- Main plate of a small indoor robot car; everything hangs on it or stands on it. 20,000 a year.
- Datum: its middle, x right, y forward. The wheel axle runs 11.5 mm below its underside at y = 0.
- Tyres: 65 mm diameter, between 48 and 74 mm out on each side.
- Four motor hangers, 3 × 11 mm in section, come up through it at x = ±22.6 and ±44.4, y = −20. Their 15 mm heads rest on top.
- Two discs, 25 mm across and 1.5 thick, turn on the axle line at x = ±20.
- M3 fixings: caster (±14.5, −34 and −58); posts (−22, −51.5), (33, −51.5), (±32.5, 38.5); battery tray (0, −18.5 and 28.5); nose (±14.5, 50).
- Leads with 9.9 × 4.5 mm plugs pass down at y = 38, x = −11 to 4.
- Load: 5 N upward from the caster at y = −59, bumps included.
- Longest side 150 mm. The hole pattern changes yearly.

A hole pattern that changes every year calls for a flat plate cut from a file, so this is 3 mm acrylic, laser-cut.

The outline is a 133 mm circle with a notch for each tyre. The waist is 88 mm, which leaves 4 mm beside the tyre. At the height of the underside the tyre reaches 30.4 mm fore and aft, so a notch to ±34.5 leaves 4.1 mm.

The hangers get slots of 3.4 × 11.4 mm. The outer pair stands on the waist's edge, so those slots are open at the side. The discs rise 12.5 − 11.5 = 1 mm above the underside and would rub without their windows. A 28 × 7 mm slot passes the plugs.

The weakest section is at the axle, where the windows leave 60 mm. There 5 N × 59 mm = 295 N mm on 60 × 3² / 6 = 90 mm³ gives 3.3 MPa, low for acrylic.

CAD program (OpenSCAD, mm):

```openscad
// Lower deck.

$fn = 96;

SIDES = [1, -1];  // right, left
M3_CLEAR = 3.2;
CASE_HALF = 9.4;
MOUNT_X = -20;
MOTOR_X = 33.5;
SHEET = 3;
DECK_D = 133;
WAIST = 88;
NOTCH_L = 69;
EAR_R = 3;
NEAR_POST_Y = -51.5;
NEAR_POST_IN = 22;
NEAR_POST_OUT = 33;
FAR_POST_X = 32.5;
FAR_POST_Y = 38.5;
FAR_POSTS = [for (s = SIDES) [s * FAR_POST_X, FAR_POST_Y]];
LOWER_HOLES = [[43, -44.5], [NEAR_POST_OUT, NEAR_POST_Y], [NEAR_POST_IN, NEAR_POST_Y], [22, -58], [7.5, -51.5], [43, 44.5], [33, 51.5]];  // on both sides
LOWER_HOLE_D = 17;
LOWER_HOLE_Y = 15;
WINDOW_X = 20;  // the encoder discs turn in these
WINDOW_ALONG = [7, 19];
WINDOW_ACROSS = [14, 7.2];
WIRE_SLOT = [28, 7];  // the leads pass with their plugs on
WIRE_SLOT_Y = 38;
BRACKET_W = 11;
SLOT_PLAY = 0.4;
CASTER_Y = -46;
CASTER_HOLES = [29, 24];
CASTER_POSTS = [for (a = SIDES, b = SIDES) [a * CASTER_HOLES[0] / 2, CASTER_Y + b * CASTER_HOLES[1] / 2]];
TRAY_Y = 5;
TRAY_SCREW_Y = 23.5;
TRAY_SCREWS = [[0, TRAY_Y - TRAY_SCREW_Y], [0, TRAY_Y + TRAY_SCREW_Y]];
NOSE_SCREWS = [for (s = SIDES) [s * CASTER_HOLES[0] / 2, 50]];

module outline() {
    // Round the ears, then the inner corners of the waist
    offset(r = -1) offset(delta = 1)
        offset(r = EAR_R) offset(delta = -EAR_R)
            difference() {
                circle(d = DECK_D, $fn = 360);
                for (s = SIDES)
                    translate([s * (WAIST + DECK_D) / 2, 0])
                        square([DECK_D, NOTCH_L], center = true);
            }
}

module slot(size) {
    hull()
        for (s = SIDES)
            translate([s * (size[0] - size[1]) / 2, 0])
                circle(d = size[1]);
}

module deck() {
    linear_extrude(SHEET)
        difference() {
            outline();

            // A slot for each inner bracket, a notch for each outer one
            for (s = SIDES, k = SIDES)
                translate([s * (MOTOR_X + k * (CASE_HALF + SHEET / 2)), MOUNT_X])
                    square([SHEET + SLOT_PLAY, BRACKET_W + SLOT_PLAY], center = true);

            for (s = SIDES)
                translate([s * WINDOW_X, 0]) {
                    square(WINDOW_ALONG, center = true);
                    square(WINDOW_ACROSS, center = true);
                }

            translate([0, LOWER_HOLE_Y])
                circle(d = LOWER_HOLE_D);

            for (p = concat([for (h = LOWER_HOLES, s = SIDES) [s * h[0], h[1]]],
                            FAR_POSTS, CASTER_POSTS, TRAY_SCREWS, NOSE_SCREWS))
                translate(p)
                    circle(d = M3_CLEAR);

            translate([0, WIRE_SLOT_Y])
                slot(WIRE_SLOT);
        }
}

deck();
```
